A safety laser scanner hangs head down through a notch in a robot's deck, and this part holds it. Datum: centre of the scanner's mounting face, x toward the robot's corner, z up.

- Scanner: 0.67 kg, four M5 threads at x = -25 and 15, y = ±22. Its back is at x = -50, and two cables leave there near y = 0.
- Deck: upper face at z = -30, M5 threads at x = -72, y = ±27. The notch is open toward +x.
- A cover plate closes the space at z = 39.
- The scanning plane must stay level: 1° of tilt moves the beam by 52 mm at 3 m.
- The scanner goes in and out from above with its cables plugged in. Floor shocks of several g.
- Two per robot, 600 a year.

The deck offers a hold only behind the scanner, 30 mm lower than its mounting face. A Z-shaped sheet bridges that step: a foot on the deck, a riser just behind the scanner and a shelf over it. Two right-angle bends from one laser-cut blank do it.

The cables leave exactly where the riser stands, so a notch 34 mm wide splits foot and riser into two legs of 20 mm. The cables pass between them and needn't be unplugged to lift the unit out.

In 3 mm S235 the legs are strong enough. The scanner's 6.6 N acts 56 mm from the riser, so 0.37 N m on 2 x 20 x 3²/6 = 60 mm³ is 6 MPa, and a 5 g shock makes about 31. The shelf is 74 mm wide, and the foot screws stand 54 mm apart to resist tilting sideways. Zinc plating protects it.

The model, in FreeCAD:

```python
"""Scanner bracket."""

import math

import FreeCAD as App
import Part
from FreeCAD import Vector

CLEAR = {3: 3.4, 4: 4.5, 5: 5.5, 6: 6.6, 8: 9, 10: 11, 12: 13.5}  # ISO 273 medium
WALL = 3
SLOT_HIGH = 217
DECK_T = 5
DECK_Z = SLOT_HIGH + WALL
DECK_TOP = DECK_Z + DECK_T
BRACKET_T = 3
SCAN_Z = 200
SCANNER_H = 80
SCANNER_TOP = SCAN_Z + 55
SCANNER_SCREWS, SCANNER_RISER, SCANNER_FOOT = [(x, y) for x in (-25, 15) for y in (-22, 22)], -56, (-72, 27)
Z = Vector(0, 0, 1)


def block(x0, x1, y0, y1, z0, z1):
    return Part.makeBox(x1 - x0, y1 - y0, z1 - z0, Vector(x0, y0, z0))


def holes(diameter, points, way, depth):
    return [Part.makeCylinder(diameter / 2, depth, Vector(x, y, 0), way) for x, y in points]


def outline(points):
    """A closed face through (x, y) or (x, y, corner radius)."""
    corners = [Vector(p[0], p[1], 0) for p in points]
    bends = []
    for i, corner in enumerate(corners):
        if len(points[i]) == 2:
            bends.append([corner])
            continue
        radius = points[i][2]
        back = (corners[i - 1] - corner).normalize()
        ahead = (corners[(i + 1) % len(corners)] - corner).normalize()
        half = back.getAngle(ahead) / 2
        start = corner + back * (radius / math.tan(half))
        middle = corner + (back + ahead).normalize() * (radius / math.sin(half) - radius)
        end = corner + ahead * (radius / math.tan(half))
        bends.append([start, middle, end])
    edges = []
    for bend, following in zip(bends, bends[1:] + bends[:1]):
        if len(bend) == 3:
            edges.append(Part.Arc(*bend).toShape())
        edges.append(Part.LineSegment(bend[-1], following[0]).toShape())
    return Part.Face(Part.Wire(edges))


def folded(points, thickness, radius):
    """The section of a bent sheet whose middle line runs through points."""
    line = [Vector(x, y, 0) for x, y in points]
    ways = [(b - a).normalize() for a, b in zip(line, line[1:])]
    faces = {1: [], -1: []}
    for point, before, after in zip(line, [ways[0], *ways], [*ways, ways[-1]]):
        mitre, turn = Z.cross(before + after) * (1 / (1 + before.dot(after))), before.cross(after).z
        for side, face in faces.items():
            corner = point + mitre * (side * thickness / 2)
            face.append((corner.x, corner.y, radius + thickness * (turn * side < 0)) if abs(turn) > 1e-6 else (corner.x, corner.y))
    return outline(faces[-1] + faces[1][::-1])


foot, top = DECK_TOP - SCANNER_TOP + BRACKET_T / 2, BRACKET_T / 2
section = folded([(SCANNER_FOOT[0] - 9, foot), (SCANNER_RISER, foot), (SCANNER_RISER, top), (26, top)], BRACKET_T, 4)
section.Placement = App.Placement(Vector(0, -37, 0), App.Rotation(Vector(1, 0, 0), 90))
bracket = section.extrude(Vector(0, 74, 0))
bracket = bracket.cut(block(2 * SCANNER_RISER, -40, -17, 17, 2 * foot, BRACKET_T))  # the leads pass between the legs
bracket = bracket.cut(holes(CLEAR[5], SCANNER_SCREWS, Z, BRACKET_T))
bracket = bracket.cut(holes(CLEAR[5], [(SCANNER_FOOT[0], s * SCANNER_FOOT[1]) for s in (-1, 1)], Vector(0, 0, -1), SCANNER_H))

result = bracket.removeSplitter()
Part.show(result)
```
